A plastic guide shoe on a pallet lift is clamped down by two M8 socket-head screws, and something must carry their 13 mm heads, because the shoe's own holes are 13 mm wide so that it can be shifted 2.5 mm each way when it is set. From the edge of the steel guide bar on which the shoe slides, the screws stand at 19 and 42 mm, on the middle line of a flat top face that is 44 mm wide and ends at 54 mm; at the top of the lift's travel this face meets a fixed stop that reaches 6 mm out from the bar, so nothing on it may come nearer the bar than 6 mm. Each screw is tightened to about 5 kN, the hall is dusty, and 160 are needed a year.

A 13 mm head over a 13 mm hole has nothing to sit on, so the heads need a bridge that also spreads their load over soft plastic. Two loose washers would tip into the holes' edges. One plate under both heads stays flat.

I make it 46 x 44 mm. It covers the shoe's width, starts 8 mm from the guide bar and ends flush with the shoe. Less the two holes beneath, it presses on about 1,760 mm², so 10 kN gives under 6 MPa on the plastic. Mild steel 4.8 mm thick is stiff enough to bridge the holes.

As drawn, though, the plate can come too near the bar. The shoe is set to suit the bar, so the screws may end up 2.5 mm nearer to it than their nominal place, and the plate has 0.5 mm of play on them. That leaves 8 - 2.5 - 0.5 = 5 mm where 6 is needed, and the stop would strike the plate before the shoe. The plate must start 11 mm from the bar, which leaves 8 mm, and so be 43 mm long; it then presses on about 1,620 mm², with 6.2 MPa, which the plastic still bears easily.

Its own holes are 9 mm, a normal clearance for M8. The plate therefore stays with the screws while the shoe moves under it during setting. The pieces are laser-cut with 3 mm corners and zinc plated, since paint under a screw head would creep and add to the loss of clamping. The plastic shoe creeps too, and gives up a third or more of the clamping force within weeks, so the screws must be tightened again after the first month. They are held with threadlocker, which would hinder this and then no longer hold, so each in turn is taken out, cleaned and put back with fresh threadlocker.

The model, in CadQuery:

```python
"""Shoe cap."""

import cadquery as cq

T5 = 4.76
CLEAR = {4: 4.5, 5: 5.5, 6: 6.6, 8: 9, 10: 11, 12: 13.5, 16: 17.5, 20: 22}  # ISO 273
SHOE = (70, 44, 70)
SHOE_HOLES, SHOE_GRIP = (19, 42), 16  # from the guide bar's edge; how far the shoe reaches over the bar


def oblong(x0, x1, y0, y1, thickness, radius):
    """A flat piece on z = 0, its corners all rounded alike."""
    return (
        cq.Workplane("XY")
        .moveTo((x0 + x1) / 2, (y0 + y1) / 2)
        .rect(x1 - x0, y1 - y0)
        .extrude(thickness)
        .edges("|Z")
        .fillet(radius)
    )


def make_shoe_cap():
    return (
        oblong(8, SHOE[0] - SHOE_GRIP, -SHOE[1] / 2, SHOE[1] / 2, T5, 3)
        .faces(">Z")
        .workplane(origin=(0, 0, T5))
        .pushPoints([(x, 0) for x in SHOE_HOLES])
        .hole(CLEAR[8])
    )


result = make_shoe_cap()
```
